Where the cable leaves its plug it must not kink. The boot's job is to spread that bend; an 89 N pull on the cable is taken elsewhere.

Take the housing's rear face as zero, forward positive, on the cable's axis. The jacket is 6.5 mm across. It passes through a 9.5 mm hole in the housing's rear wall, which is 1.5 mm thick. Behind the wall is a chamber 12.4 mm wide, clear from 1.7 to 4.4 mm. The housing closes in two halves around the cable.

Two locking screws run alongside, their grips 8.3 mm from the cable's axis at the nearest point and 21.5 mm long. Fingers must still get at them. The cable turns at a radius of 75 mm, indoors, at 0 to 40 °C. We need 200,000 a year.

A bend spreads only if stiffness falls off gradually, so the boot starts thick and ends soft. I mould it in thermoplastic elastomer directly round the jacket, which leaves no gap and needs no glue.

Outside the housing it begins with a 13.5 mm collar that covers the hole, narrows to 9.5 mm by 7.5 mm out, and ends at 17.5 mm. That leaves the last 4 mm of the screw grips free for fingers. Three slots, 1.1 mm wide, cut the thin part down to the jacket. Each leaves two bridges 1.6 mm wide, a quarter turn from those in the next slot, so the boot gives in both directions. The slots open outward, where blades in the split mould can form them.

Inside, a neck fills the 9.5 mm hole and a flange 12 mm across and 2 mm thick sits in the chamber. It overlaps the wall by 1.25 mm all round, and its hidden face takes the gate.

The model, in CadQuery:

```python
"""Boot."""

import cadquery as cq

cable_d = 6.5
boot_l, boot_d, root_d, root_l, cone_l = 17.5, 9.5, 13.5, 0.8, 7.5
boot_slot_x, boot_slot_pitch, boot_slot_w, bridge_w = -15, 2.9, 1.1, 1.6
flange_d, flange_x, flange_l = 12, 1.9, 2
bore_d = cable_d

boot = (
    cq.Workplane("XY")
    .polyline([
        (-boot_l, bore_d / 2), (flange_x + flange_l, bore_d / 2), (flange_x + flange_l, flange_d / 2), (flange_x, flange_d / 2), (flange_x, boot_d / 2),
        (0, boot_d / 2), (0, root_d / 2), (-root_l, root_d / 2), (-cone_l, boot_d / 2), (-boot_l, boot_d / 2),
    ])
    .close()
    .revolve(360, (0, 0, 0), (1, 0, 0))
)

for row in range(3):
    plane = cq.Workplane("YZ", origin=(boot_slot_x + row * boot_slot_pitch, 0, 0))
    bridge = plane.box(bridge_w, 2 * root_d, 2 * boot_slot_w).rotate((0, 0, 0), (1, 0, 0), 90 * row)
    slot = plane.circle(root_d / 2).extrude(boot_slot_w / 2, both=True).cut(bridge)
    boot = boot.cut(slot)

result = boot
```
